Hollow shaft for a vertical milling spindle, 18,000 rpm, 2 N m peak. Heights in mm, up from the nose face:

- 60 to 86: two preloaded 30 x 55 x 13 bearings, fitted from the nose; below them a KM6 nut (M30 x 1.5, 7 high).
- 49 to 52: a cap's 26.6 hole seals round the nose.
- 113 to 173: motor rotor, 20 bore, shrunk on from the tail.
- 188 to 198: bearing 17 x 35 x 10.
- Inside: a sliding collet, tapering from 16.5 at 0 to 12 at 16, with an 11.94 pilot at 40 to 56; a pressed bush, 12.04 outside, at 182 to 197.
- 203: a 4 mm cross pin, 16 long, turns with the shaft and drops 1 mm.
- 206: a washer, 10.1 x 23, presses on the tail with up to 2,630 N.
- Cutter tip at -29: 150 N sideways, 200 N axially.
- A 22 mm spanner holds the shaft.

One a year.

The front bearings come on from the nose, rotor and rear bearing from the tail, so the shaft steps down both ways from a 35 mm collar at height 86. I turn it from 42CrMo4, which is tough and can be hardened locally. The collet's cone is hardened against wear, then cone and bearing seats are ground.

The front seat is drawn at 30.002 mm, but is ground to only 0.002 mm over the bore marked on the bearings, which can be a few microns under 30, to keep the pair's preload light. A 27.7 mm relief parts the nut's thread from this seat. The nose is 26 mm, which leaves a 0.3 mm gap in the cap, and has 22 mm flats. The rotor seat is 20.04 mm for shrinking, against a 24 mm shoulder; the tail seat is 17.008 mm.

The bore is 12 mm where collet and bush fit, and 11.8 mm between. A 4.2 mm slot, open at the tail, keys the pin. It ends 0.5 mm below the pin's lowest position.

Strength is ample. At the rotor seat's lower end, 150 N at the tip causes 127 × 80 = 10.2 N m, or about 15 MPa.

CAD program (CadQuery, mm):

```python
"""Spindle shaft."""

import math
import cadquery as cq

SIDES = (-1, 1)
LEAD_IN = 0.5
NOSE_D = 26
BODY_Z = 86
BODY_L = 114
STACK_L = 60
STACK_Z = BODY_Z + (BODY_L - STACK_L) / 2
FRONT_BEARING = (30, 55, 13)
FRONT_BEARING_Z = 60
FRONT_SEAT_TIGHT = 0.002  # their seat is ground this much over the bore that is marked on them, so that the pair's preload stays light
SHAFT_NUT = (45, 37, 7)  # KM6: outside, face, height
REAR_BEARING, REAR_BEARING_Z = (17, 35, 10), 188  # 6003 with C3 clearance
COLLAR_D, COLLAR_L, ROTOR_SEAT_D, SHAFT_L, SHAFT_BORE = 35, 6, 20, 206, 12
COLLAR_Z = FRONT_BEARING_Z + 2 * FRONT_BEARING[2]
NOSE_FLATS, NOSE_FLATS_Z = 22, (20, 32)  # for a spanner
COLLET_D = 16.5
COLLET_CONE = 16
KEY_SLOT_W = 4.2
KEY_SLOT_Z = 199.5
GUIDE_BUSH_Z = 182


def turned(profile):
    """Revolves (radius, z) corners about z."""
    return cq.Workplane("XZ").polyline(profile).close().revolve(360, (0, 0), (0, 1))


FRONT_SEAT_R, REAR_SEAT_R, ROTOR_SEAT_R = (FRONT_BEARING[0] + FRONT_SEAT_TIGHT) / 2, REAR_BEARING[0] / 2 + 0.004, ROTOR_SEAT_D / 2 + 0.02  # js4, k5, shrink fit
NUT_THREAD_Z = FRONT_BEARING_Z - SHAFT_NUT[2] - 0.5  # M30 x 1.5
RELIEF_D, RELIEF_W = 27.7, 2.65  # DIN 76 B
RELIEF_Z = (FRONT_BEARING_Z - 1, FRONT_BEARING_Z - 1 + RELIEF_W)
SHAFT_NOSE = [(NOSE_D / 2 - 1, 0), (NOSE_D / 2, 1), (NOSE_D / 2, NUT_THREAD_Z), (FRONT_BEARING[0] / 2 - 1, NUT_THREAD_Z), (FRONT_BEARING[0] / 2, NUT_THREAD_Z + 1), (FRONT_BEARING[0] / 2, RELIEF_Z[0]),
              (FRONT_SEAT_R, RELIEF_Z[1]), (FRONT_SEAT_R, COLLAR_Z), (COLLAR_D / 2, COLLAR_Z)]
SHAFT_TAIL = [(COLLAR_D / 2, COLLAR_Z + COLLAR_L), (12, COLLAR_Z + COLLAR_L + 5), (12, STACK_Z), (ROTOR_SEAT_R, STACK_Z), (ROTOR_SEAT_R, STACK_Z + STACK_L), (9.6, STACK_Z + STACK_L + 1),
              (9.6, REAR_BEARING_Z), (REAR_SEAT_R, REAR_BEARING_Z), (REAR_SEAT_R, SHAFT_L - LEAD_IN), (REAR_SEAT_R - LEAD_IN, SHAFT_L)]
CENTRE_D = 12.6  # 60 degree centre
SHAFT_DRILLED, REAMED_TO = 11.8, (GUIDE_BUSH_Z - 3, 100)  # reamed for the guide bush from above, for the collet from below
SHAFT_INSIDE = [(CENTRE_D / 2, SHAFT_L), (SHAFT_BORE / 2, SHAFT_L - (CENTRE_D - SHAFT_BORE) / 2 * math.tan(math.radians(60))), (SHAFT_BORE / 2, REAMED_TO[0]), (SHAFT_DRILLED / 2, REAMED_TO[0]),
                (SHAFT_DRILLED / 2, REAMED_TO[1]), (SHAFT_BORE / 2, REAMED_TO[1]), (SHAFT_BORE / 2, COLLET_CONE), (COLLET_D / 2, 0)]

relief = turned([(RELIEF_D / 2, RELIEF_Z[0]), (COLLAR_D, RELIEF_Z[0]), (COLLAR_D, RELIEF_Z[1]), (RELIEF_D / 2, RELIEF_Z[1])])
flats = (
    cq.Workplane("XY", origin=(0, 0, NOSE_FLATS_Z[0]))
    .pushPoints([(s * (NOSE_FLATS + NOSE_D) / 2, 0) for s in SIDES])
    .rect(NOSE_D, 2 * NOSE_D)
    .extrude(NOSE_FLATS_Z[1] - NOSE_FLATS_Z[0])
)
key_slot = (
    cq.Workplane("YZ")
    .center(0, SHAFT_L)
    .slot2D(2 * (SHAFT_L - KEY_SLOT_Z), KEY_SLOT_W, 90)
    .extrude(NOSE_D, both=True)
)

shaft = turned(SHAFT_NOSE + SHAFT_TAIL + SHAFT_INSIDE).cut(relief).cut(flats).cut(key_slot)

result = shaft
```
